- The cross member of a small bicycle frame, under the seat of a robot rider. One per robot, 30 a year.
- Datum: the middle of this member; x to the rear, y sideways, z up. It lies along y.
- From the front, at y 0: a level top tube, 28 x 4.
- From above and behind, at y 0: an 18 mm seat strut, leaning back 40° from plumb.
- From below and behind, at y ±32: two 22 mm stays that run down at 61° to the rear axle and splay outward. All these tubes come with their ends notched to fit round a 28 mm tube.
- The rider's thighs swing past at y ±82.
- Load: a guest leaning on the rider turns the top tube sideways with 125 N m about z. The two stays take it between them.
- Indoors; open ends must not cut a finger.

Every neighbour arrives notched for a 28 mm round, so this is a plain length of 28 x 4 tube in S355, sawn square, welded and painted with the frame. It needs no notches or holes of its own, which leaves the jig free to set the angles.

The sideways moment enters at the middle and half of it goes to each side, so it bends the bridge with 125 / 2 = 63 N m. On a section modulus of 1,594 mm³ this is 40 MPa, a small part of the yield strength.

The length is 92 mm. Where the splayed stays meet the tube, their outer sides lie about 45 mm from the middle, so its ends just cover them. The ends stay far inside the thighs' path. They are left open at a 20 mm bore, which takes a standard ribbed plug to cover the edges.

The model, in OpenSCAD:

```openscad
// Stay bridge. Here the tube stands up the z axis from its end at 0; the brief's datum is its middle, at z = 46, and its y is z here.

$fn = 96;

FRAME_TUBE = 28;
FRAME_WALL = 4;
BRIDGE_L = 92;

d = FRAME_TUBE;
wall = FRAME_WALL;
length = BRIDGE_L;

linear_extrude(height = length)
    difference() {
        circle(d = d);
        circle(d = d - 2 * wall);
    }
```
